Inside a flat servo, one wheel takes its drive low down but must hand it to a shaft that begins above a fixed hood. Design that wheel. Heights in mm from the top of the wheel beneath it, which overlaps it.

- Driving pinion: 12 teeth, module 0.3, shift +0.4, 20 degrees, centres 9.0, height 0 to 1.3. Ratio 12:48; 21 N at the teeth at stall.
- Hood on the wheel's own axis: 7.0 across, top at 3.3; a bush in it reaches 3.4.
- Shaft: hardened seat with 12 teeth, module 0.3, 3.9 across, height 3.5 to 4.6, and a shoulder at 4.6.
- Another gear hangs beside the axis: from height 1.4 up, nothing may pass radius 5.6.
- A wheel passes overhead at 4.85.
- Keep 0.25 from overlapping wheels. 2,000 a year.

The hood stands between the drive and the shaft, so the wheel becomes a hat: a toothed rim below, a cup over the hood, and a web on top that grips the shaft.

Between the wheel beneath and the gear at 1.4 mm, a gap of 0.25 mm on each side leaves 0.9 mm for the rim. It has 48 teeth of module 0.3 with a shift of -0.4. The load is 21 / (0.9×0.3) = 78 MPa before form factor, but the flank pressure is an estimated 1,250 MPa. That calls for 16MnCr5 with a case-hardened rim.

The cup is 7.6 mm inside, 0.3 mm clear of the hood, and 9.0 mm outside, which leaves a 0.7 mm wall and 1.1 mm to the gear beside it.

The web is 1.1 mm thick. Its broached hole is 3.88 mm across the tooth spaces, a 0.02 mm press, and stays soft because the shaft's seat is hard. The whole hat is turned in one chucking before broaching and hobbing.

The model, in FreeCAD:

```python
"""Gear 2 hat. z = 0 is the rim's lower face, 0.25 above the top of the wheel beneath.

Names that end in _Z are heights above the base of the servo's case.
"""

import math
import FreeCAD as App
import Part
from FreeCAD import Vector

STAGE_2 = (0.3, 12, 48, 0.4)
STAGE_3 = (0.3, 12, 48, 0.4)
PRESSURE_ANGLE, BACKLASH = 20, 0.015  # each gear's teeth are so much thinner
PRESS = 0.02
FACE_GAP = 0.25
SMALL_SEAT_D, SMALL_SEAT_BORE = 3.9, 3.3  # 12-tooth pinions, turned down where they enter their wheels
WHEEL_1_Z = 16.2
WHEEL_1_T = 0.7
HAT_RIM_T, HAT_WEB_T, HAT_CROWN_D, HAT_BORE, HAT_CHAMFER = 0.9, 1.1, 9, 7.6, 0.4
OUTPUT_T = 3.2
HAT_Z = WHEEL_1_Z + WHEEL_1_T + FACE_GAP
OUTPUT_Z = HAT_Z + HAT_RIM_T + FACE_GAP
CROWN_Z = OUTPUT_Z + OUTPUT_T
HAT_H = CROWN_Z - HAT_Z


def polar(radius, degrees):
    return Vector(radius * math.cos(math.radians(degrees)), radius * math.sin(math.radians(degrees)), 0)


def pinion(stage):
    return stage[0], stage[1], stage[3]


def wheel(stage):
    return stage[0], stage[2], -stage[3]


def tip_d(gear):
    module, teeth, shift = gear
    return module * (teeth + 2 + 2 * shift)


def root_d(gear):
    module, teeth, shift = gear
    return module * (teeth - 2.5 + 2 * shift)


def half_tooth(gear, radius, thinner):
    """Half the angle that an involute tooth spans at this radius."""
    module, teeth, shift = gear
    pressure = math.radians(PRESSURE_ANGLE)
    roll = math.acos(min(1, module * teeth / 2 * math.cos(pressure) / radius))
    thickness = module * (math.pi / 2 + 2 * shift * math.tan(pressure)) - thinner
    return math.degrees(thickness / (module * teeth) + math.tan(pressure) - pressure - math.tan(roll) + roll)


def gear_plan(gear, tip=None, root=None, thinner=BACKLASH):
    # Each flank is an arc through three points of its involute
    low, high, pitch = (root or root_d(gear)) / 2, (tip or tip_d(gear)) / 2, 360 / gear[1]
    flank = [(r, half_tooth(gear, r, thinner)) for r in (low, (low + high) / 2, high)]
    arcs = []
    for k in range(gear[1]):
        rising = [polar(r, k * pitch - half) for r, half in flank]
        falling = [polar(r, k * pitch + half) for r, half in reversed(flank)]
        arcs += [
            Part.Arc(*rising),
            Part.Arc(rising[-1], polar(high, k * pitch), falling[0]),
            Part.Arc(*falling),
            Part.Arc(falling[-1], polar(low, (k + 0.5) * pitch), polar(low, (k + 1) * pitch - flank[0][1])),
        ]
    return Part.Face(Part.Wire([arc.toShape() for arc in arcs]))


def seat_plan(gear, seat_d, bore):
    """The toothed hole that takes a pinion's turned-down end."""
    return gear_plan(gear, tip=seat_d - PRESS, root=bore, thinner=BACKLASH + PRESS)


rim = gear_plan(wheel(STAGE_2)).extrude(Vector(0, 0, HAT_RIM_T))
crown = Part.makeCylinder(HAT_CROWN_D / 2, HAT_H)
crown = crown.makeChamfer(HAT_CHAMFER, [e for e in crown.Edges if e.CenterOfMass.z > HAT_H - 0.01])
gear = rim.fuse(crown).removeSplitter()
gear = gear.cut(Part.makeCylinder(HAT_BORE / 2, HAT_H - HAT_WEB_T))
gear = gear.cut(seat_plan(pinion(STAGE_3), SMALL_SEAT_D, SMALL_SEAT_BORE).extrude(Vector(0, 0, HAT_H)))

result = gear.removeSplitter()
Part.show(result)
```
